This is the tread of a sewer crawler's wheel: four a crawler, 1,200 a year. Measure from the inner face of the rim's flange, outward from the crawler, whose middle plane is at −75 mm.

The aluminium rim has a flange of 86 mm diameter from 0 to 2, then a seat of 72 mm diameter up to 17. There a disc of 82 mm diameter is screwed on. It is 6 mm thick, with a 1.5 mm chamfer on its outer edge. The wheel must roll at 115 mm diameter.

It runs on flat ground and in pipes from 250 mm bore up, where the wall meets the wheel at its outer shoulder. The tread must touch before the disc does. It drives with up to 4.5 N m, slides sideways whenever the crawler steers, and takes 560 N in a drop. Expect grease, fats, grit and slime.

Fats and oils rule out natural rubber, so I use nitrile, pressed and cured in a two-part mould. It is bonded to the rim and clamped by the disc.

The section is 23.5 mm wide. A narrow crown at 115 mm diameter rolls on flat ground. From there a bevel falls to 85 mm diameter at 22.5 mm from the datum, for the pipe wall. In a 250 mm pipe the rubber's outer edge touches while the disc's corner is still about 1.5 mm off the wall.

Rubber also covers the rims of flange and disc. Peak torque puts only 125 N on the bonded seat.

Thirty-six grooves, 3.5 mm wide and 2.3 deep, cross the bevel and leave ribs that bite through slime. They run out at the crown and at the outer side. With the mould parted at the crown, the outer half draws straight off them.

CAD program (FreeCAD, mm):

```python
"""Tyre. The wheel's axis is z, counted outward from the crawler's middle plane: the inner face of the rim's flange is at z = 75."""

import FreeCAD as App
import Part
from FreeCAD import Vector

WHEEL_R = 57.5
TYRE_AT = 75
DISC_AT = 92
RIM_R = 36
FLANGE_R = 43
FLANGE_T = 2
DISC_R = 41
CROWN_END, BEVEL_END = (WHEEL_R, 80.5), (42.5, 97.5)  # the rubber meets the wall before the disc in every pipe that the wheels go into
TYRE = [(RIM_R, TYRE_AT + FLANGE_T), (FLANGE_R, TYRE_AT + FLANGE_T), (FLANGE_R, TYRE_AT - 1), (WHEEL_R, TYRE_AT - 1, 2), (*CROWN_END, 4),
        BEVEL_END, (DISC_R, BEVEL_END[1]), (DISC_R, DISC_AT), (RIM_R, DISC_AT)]
TREADS, TREAD_GAP, TREAD_DEEP = 36, 3.5, 3.5
AXIS = Vector(0, 0, 1)


def outline(corners, y=0):
    """A face through corners (x, z), at y."""
    points = [Vector(c[0], y, c[1]) for c in corners]
    return Part.Face(Part.makePolygon(points + points[:1]))


def turned(section):
    """A section turned about z. A third number rounds the corner."""
    solid = outline(section).revolve(Vector(0, 0, 0), AXIS, 360)
    for x, z, size in (c for c in section if len(c) == 3):
        corner = Vector(x, 0, z)
        edges = [e for e in solid.Edges
                 if len(e.Vertexes) == 1 and e.Vertexes[0].Point.distanceToPoint(corner) < 1e-3]
        solid = solid.makeFillet(size, edges)
    return solid


(r0, z0), (r1, z1) = CROWN_END, BEVEL_END
gap = outline([(r0 + 1, z0 - TREAD_DEEP - 1), (r0 + 1, z1 + 1), (r1, z1 + 1), (r1, z1 - TREAD_DEEP)],
              -TREAD_GAP / 2).extrude(Vector(0, TREAD_GAP, 0))
gaps = [gap.rotated(Vector(0, 0, 0), AXIS, i * 360 / TREADS) for i in range(TREADS)]
tyre = turned(TYRE).cut(gaps)

result = tyre
Part.show(result)
```
